When a pool robot is pulled out over the pool's edge, its tail would scrape on the stone. Small rollers in the rear panel prevent that.

- They turn on fixed stainless rods of 3 mm, four on an upper rod and three on a lower one. All are alike.
- The rods lie 4.7 mm (upper) and 3.1 mm (lower) behind the panel's outer face. Each roller must stand at least 2 mm proud of it.
- The narrowest pocket is 7.6 mm wide and 16.2 mm long, centred on the rod to within 0.1 mm.
- Load: at worst one roller takes the whole robot with the water in it, 186 N, for a moment.
- Wet, gritty and chlorinated; no grease and no upkeep.
- Number needed: 7 a robot, 210,000 a year.

The upper rod decides the diameter: 4.7 + 2 mm asks for a radius of at least 6.7 mm. I take 7.5 mm, which stands 2.8 mm proud there and 4.4 mm at the lower rod, and still turns in the 16.2 mm pocket. A width of 7 mm leaves 0.3 mm a side.

At 210,000 a year a small moulding is the obvious way. Acetal slides on stainless steel without grease. The bore is 3.26 mm, loose enough for fine grit. With the full 186 N on one roller, the pressure on the rod is 186 / (3 × 7) = 8.9 MPa, fine for a moment.

The roller is hollowed from both sides. A hub, a web of 2.4 mm and a rim of about 2.2 mm remain, so it cools evenly and stays round. It is parted along its middle, and the tread falls away slightly to both sides, which serves as draft. Bevelled edges keep it from catching on the stone.

CAD program (FreeCAD, mm):

```python
"""Roller."""

import FreeCAD as App
import Part
from FreeCAD import Vector

ROLLER_D = 15
ROLLER_WIDE = 7
ROD_D = 3


def polygon(points):
    return Part.Face(Part.makePolygon(points + points[:1]))


def half_section(points):
    """Points (r, z) to be revolved about z."""
    return polygon([Vector(r, 0, z) for r, z in points])


r, bore, half = ROLLER_D / 2, ROD_D / 2 + 0.13, ROLLER_WIDE / 2
quarter = [(bore, 0), (bore, half), (3.3, half), (3.4, 1.2), (r - 2.3, 1.2), (r - 2.2, half), (r - 1, half), (r - 0.2, half - 1.2), (r, 0)]
section = half_section(quarter[1:] + [(a, -z) for a, z in quarter[-2:0:-1]])

result = section.revolve(Vector(0, 0, 0), Vector(0, 0, 1), 360)
Part.show(result)
```
